- Job: the upper outer rail along one side of a walk-on carrier's welded frame. It holds the deck's edge and shares the castors' load.
- Datum: the carrier's middle lengthwise (y), the floor for height.
- Ends: butt against cross rails whose faces lie at y = ±2,540.
- Below: posts 60 mm wide, cut to suit, at y = 0, ±550, ±1,100, ±1,730, ±2,255 and ±2,375. They stand on a lower 60 mm rail that hangs clear of the floor.
- Inner side: outriggers at y = 0, ±1,100, ±1,530, ±1,930 and ±2,315. Those at 1,530 and 1,930 push up with 4 kN each.
- Top, at 293 mm: 12 mm deck panels, M6 screws at y = ±50, ±550, ±1,050, ±1,150, ±1,880, ±1,980 and ±2,480.
- Outer side: a cover sheet, M6 screws at height 252 and y = ±20, ±1,462 and ±1,502.
- Both deck and sheet come off for service, with no access behind the threads.
- Indoors. 240 a year.

The rail needs flat faces on all four sides for welding and screwing, so I saw it from 60 x 60 x 3 mm box tube in S355, 5,080 mm long to fit between the cross rails.

The posts stand on a lower rail that gives with the load, so I don't count on them. The outriggers at 1,100 and 2,315 then hold the rail down, while those at 1,530 and 1,930 push it up between them. The hold at 1,100 is 4 kN x (785 + 385) / 1,215 = 3.85 kN, and the worst bending, at 1,530, is 3.85 kN x 430 = 1.66 kN m. The tube's 11.7 cm³ turns that into 142 MPa, against a yield of 355 MPa, so a thicker wall would only add weight.

A 3 mm wall is too thin to tap for M6, and nobody can reach a nut inside. The holes are therefore 9 mm with a small countersink, for blind rivet nuts whose heads lie flush under the deck and the sheet. There are 14 on top and six in the outer side. They are drilled through a template after welding, because weld shrinkage over five metres would shift holes made earlier.

The part in FreeCAD (millimetres):

```python
"""Edge top chord. x runs along the rail from its middle (the brief's y), -y is the outer side, and z = 0 lies 263 above the floor."""

import FreeCAD as App
import Part
from FreeCAD import Vector

RIVET_NUT = {4: (6, 8.3, 8.7, 4.5), 5: (7, 9.3, 9.8, 5.5), 6: (9, 11.3, 11.2, 6.5)}  # hole, countersunk head, length as set, thread; for walls thinner than the screw
DECK_Z = 305
DECK_T = 12
DECK_SCREWS_Y = {"side": (50, 550, 1050), "bay": (1150, 1880), "corner": (1980, 2480)}
WELL_SCREWS_Y = (230, 550, 870)  # for the frame's inner rail at MAIN_X, not for this one
TUBE = 60
FRAME_TOP = DECK_Z - DECK_T
TOP_Z = FRAME_TOP - TUBE / 2
MAIN_X = 770
EDGE_X = 1320
END_Y = 2570
LIGHT = (TUBE, TUBE, 3, 6)
CHORD_L = 2 * END_Y - TUBE
END_SEAM, SIDE_SEAM = 837, 1482
SKIRT_SCREW_IN = 20
BAND_SCREW_Z = 252
BOTH = (-1, 1)


def hole(size, depth, spot, direction):
    """A plain hole of that diameter, or the seat of that rivet nut."""
    if isinstance(size, tuple):
        drill = Part.makeCylinder(size[0] / 2, depth, spot, direction)
        sink = Part.makeCone(size[1] / 2, 0, size[1] / 2, spot, direction)
        return drill.fuse(sink)
    return Part.makeCylinder(size / 2, depth, spot, direction)


def rounded_bar(length, w, h, r):
    """A bar along x, centred on the origin, with its long edges rounded."""
    bar = Part.makeBox(length, w, h, Vector(-length / 2, -w / 2, -h / 2))
    return bar.makeFillet(r, [e for e in bar.Edges if e.BoundBox.XLength > length / 2])


DECK_ROWS = {MAIN_X: {**DECK_SCREWS_Y, "side": WELL_SCREWS_Y}, EDGE_X: DECK_SCREWS_Y}
CHORD_NUTS = {x: [(s * y, 0, RIVET_NUT[6]) for row in rows.values() for y in row for s in BOTH] for x, rows in DECK_ROWS.items()}
SEAMS = {"end": (-END_SEAM, END_SEAM), "side": (-SIDE_SEAM, 0, SIDE_SEAM)}
SKIRT_SCREWS = {wall: [x + s * SKIRT_SCREW_IN for x in seams for s in BOTH] for wall, seams in SEAMS.items()}
section = LIGHT
length = CHORD_L
top = CHORD_NUTS[EDGE_X]
side = [(y, BAND_SCREW_Z - TOP_Z, RIVET_NUT[6]) for y in SKIRT_SCREWS["side"]]

w, h, wall, r = section
part = rounded_bar(length, w, h, r).cut(rounded_bar(length, w - 2 * wall, h - 2 * wall, r - wall))
for x, y, d in top:
    part = part.cut(hole(d, wall + 1, Vector(x, y, h / 2), Vector(0, 0, -1)))
for x, z, d in side:
    part = part.cut(hole(d, wall + 1, Vector(x, -w / 2, z), Vector(0, 1, 0)))

result = part
Part.show(result)
```
